A two-armed robot on a column needs a base that joins its wheels, feet and column, and whose weight keeps it from tipping; 50 are made a year. Measured from the column's axis, four M16 levelling studs stand at the corners of a 600 mm square. Four casters sit on the diagonals, 250 mm out, each with M8 holes at 84 mm radially by 64 mm across, in a 4 mm plate. The column's 10 mm flange has four M10 holes on a 172 mm circle, also on the diagonals. The loaded arms can put 25 kg at 460 mm ahead of the column. The base may weigh up to 50 kg and must pass a 900 mm doorway, indoors.

The tipping line runs through two feet, 300 mm from the column. The arms' moment beyond it is 25 × 0.16 = 4 kg·m. Mild steel plate 12 mm thick gives 43 kg, so 43 × 0.3 = 12.9 kg·m holds it down, about three times the need.

The same 12 mm takes every thread directly: M16 for the feet, M8 for the casters and M10 for the column, all tapped through. No welded nuts are needed.

A lobe of 132 mm radius surrounds each foot and leaves 53 mm of steel outside the stud's hole. Between the lobes the edge curves in to 280 mm from the centre. That takes off 10.6 kg, without which the plate would weigh about 54 kg and pass its limit. The whole is 764 mm wide and clears the doorway. Laser cutting gives this outline at no tool cost; the threads are drilled and tapped in a jig, and powder coating protects the steel.

CAD program (build123d, mm):

```python
"""Base plate."""

import math
from build123d import *

BASE_T = 12
LOBE_AT, LOBE_R, WAIST_AT = 250, 132, 280
FOOT_AT = 300
FOOT_STUD = 16
CASTER_AT = 250
CASTER_HOLES = (84, 64)
FLANGE_PCD = 172


def chamfered(points):
    """A polygon's corners; a third number on a corner is its chamfer."""
    out = []
    for before, p, after in zip(points[-1:] + points[:-1], points, points[1:] + points[:1]):
        if len(p) == 2:
            out.append(p)
            continue
        for q in (before, after):
            share = p[2] / math.dist(p[:2], q[:2])
            out.append((p[0] + (q[0] - p[0]) * share, p[1] + (q[1] - p[1]) * share))
    return out


def half_section(points, plane=Plane.XZ):
    """The sketch that a turned piece is revolved from: (radius, z), with a chamfer as a third number."""
    return plane * Face(Wire.make_polygon(chamfered(points)))


def facing(at, way):
    """A place on a face that looks along way."""
    return Plane(origin=at, z_dir=way).location


def polar(radius, angle, z=0.0):
    return Vector(radius * math.cos(math.radians(angle)), radius * math.sin(math.radians(angle)), z)


def circle_of(pcd, angles, z=0.0, way=1, frame=Location()):
    """Places on a bolt circle, on a face that looks along +z or -z."""
    return [frame * facing(polar(pcd / 2, a, z), (0, 0, way)) for a in angles]


def spaced(count, first=0.0):
    return [first + k * 360 / count for k in range(count)]


def corners(x, y):
    return [(i * x / 2, j * y / 2) for i in (1, -1) for j in (1, -1)]


PITCH = {2: 0.4, 2.5: 0.45, 3: 0.5, 4: 0.7, 5: 0.8, 6: 1, 8: 1.25, 10: 1.5, 12: 1.75, 16: 2}
DRILL_POINT = math.tan(math.radians(20))


def holes(places, d, depth, kind="drill", blind=False, seat=None, sink=0.0):
    """Holes from the places inward. kind: drill, tap, ream or flat (bottomed); seat: a counterbore's diameter and depth; sink: a countersink's diameter."""
    wall = [(seat[0] / 2, 0), (seat[0] / 2, -seat[1]), (d / 2, -seat[1])] if seat else [(sink / 2, 0), (d / 2, (d - sink) / 2)] if sink else [(d / 2, 0)]
    wall.append((d / 2, -depth))
    if blind and kind in ("tap", "ream"):
        pilot, more = (d - PITCH[d], 2 * PITCH[d]) if kind == "tap" else (d - 0.2, 0.8)
        wall += [(pilot / 2, -depth), (pilot / 2, -depth - more)]
    tip = wall[-1][1] - (wall[-1][0] * DRILL_POINT if blind and kind != "flat" else 0)
    tool = Solid.revolve(half_section([(0, 0), *wall, (0, tip)]), 360, Axis.Z)
    add([place * tool for place in places], mode=Mode.SUBTRACT)


def caster_places():
    return [Rot(0, 0, a) * Pos(CASTER_AT, 0, 0) for a in spaced(4, 45)]


waist_r = (LOBE_AT ** 2 + (WAIST_AT - LOBE_AT) ** 2 - LOBE_R ** 2) / (2 * (LOBE_R - WAIST_AT + LOBE_AT))
lobe, waist = Vector(LOBE_AT, LOBE_AT), Vector(WAIST_AT + waist_r, 0)
touch = lobe + (waist - lobe).normalized() * LOBE_R
with BuildPart() as plate:
    with BuildSketch():
        with BuildLine():
            for a in spaced(4):
                ThreePointArc(*(Vector(p).rotate(Axis.Z, a) for p in ((touch.X, -touch.Y), (WAIST_AT, 0), touch)))
                ThreePointArc(*(Vector(p).rotate(Axis.Z, a) for p in (touch, lobe + polar(LOBE_R, 45), (touch.Y, touch.X))))
        make_face()
    extrude(amount=BASE_T)
    holes([Pos(x, y, BASE_T) for x, y in corners(2 * FOOT_AT, 2 * FOOT_AT)], FOOT_STUD, BASE_T, "tap")
    holes([place * Pos(x, y, BASE_T) for place in caster_places() for x, y in corners(*CASTER_HOLES)], 8, BASE_T, "tap")
    holes(circle_of(FLANGE_PCD, spaced(4, 45), BASE_T), 10, BASE_T, "tap")

result = plate.part
```
